- Keeps hose spray out of a clockwork that sits under a hand-turned dial.
- Datum: the middle plane of its sealing edge, z up, on the dial's axis.
- It seals between the movement's base, radius 26.6 mm, and the dial's inner wall, radius 29.0 mm; both turn together.
- A vent groove in the dial's wall, 1.5 mm wide and 1 mm deep, runs from the dial's rim past the sealing edge to about z = 4. It opens the space between this part and the dial to the outside.
- It must clear the movement inside: 25.4 mm radius up to z = 14.6, four stud heads that reach z = 15.3 at a radius of 24.8 mm, and a bush with its top at z = 17.7, 14.1 mm from the axis.
- The dial's inside leaves a radius of 28.9 mm up to z = 9, 26.4 mm at 15.5 and 19.4 mm at 22.4.
- Air inside warms in the sun and cools under cold water. Pressure must not build up and draw spray past the seals.
- Outdoor heat and cold, oil vapour.
- Fitted by hand, without fasteners. 200,000 a year.

A stiff cover would seal too, but each cooling would pull damp air in past the edge. So this is a soft cap that gives. I compression mould it in silicone, which stays flexible in heat and cold, with an even wall of 0.8 mm.

The edge is a round bead 2.9 mm thick. The gap between base and dial is 2.4 mm, so fitting the dial squeezes the bead by 0.5 mm, about a sixth, and that both seals it on the base and holds it. On the dial's side the vent groove stays open, so that air can come and go above the cap; spray that enters there stays outside the cap. Its inner radius is 0.25 mm smaller than the base, so it stays in place by its own stretch until the dial goes on.

The wall follows the movement closely: nearly straight up the side, then sloping in at the shoulder to stay under the dial. The crown has shallow ring folds, 1.2 mm high, which let it rise and sink as the air inside changes volume. Parted round the bead, it peels off the core in one piece.

CAD program (OpenSCAD, mm):

```openscad
// Breathing membrane.

$fn = 96;

WALL = 2;
BODY_R = 31;
WEB_T = 0.8;
BASE_R = 26.6;
MEMBRANE_BEAD = 2.9;  // squeezed by a sixth between cam base and dial
PLATE_R = 25.4;
eps = 0.1;

// Origin: the middle of its bead. It keeps spray out of the movement and breathes by its folds
skirt = BASE_R + 0.5;
crown = 19.2;
folds = [for (k = [0:6]) [20 - 2.5 * k, crown + 1.2 * (k % 2)]];
inside = [
    [skirt, 0],
    [skirt - 0.2, 11.2],
    [PLATE_R + 0.2, crown - 4.3],
    [PLATE_R - 4.4, crown],
    each folds,
    [0, crown],
];

// The inner face, from the bead up to the axis, and the space under it
module hollow() {
    polygon([
        each inside,
        [-eps, crown],
        [-eps, -eps],
        [skirt, -eps],
    ]);
}

// The outer face: round over the ridges, sharp in the valleys
module web() {
    intersection() {
        difference() {
            offset(r = WEB_T) hollow();
            hollow();
        }
        square(BODY_R);
    }
}

module bead() {
    translate([(BASE_R + BODY_R - WALL) / 2, 0])
        circle(d = MEMBRANE_BEAD);
}

module membrane() {
    rotate_extrude($fn = 180) {
        web();
        bead();
    }
}

membrane();
```
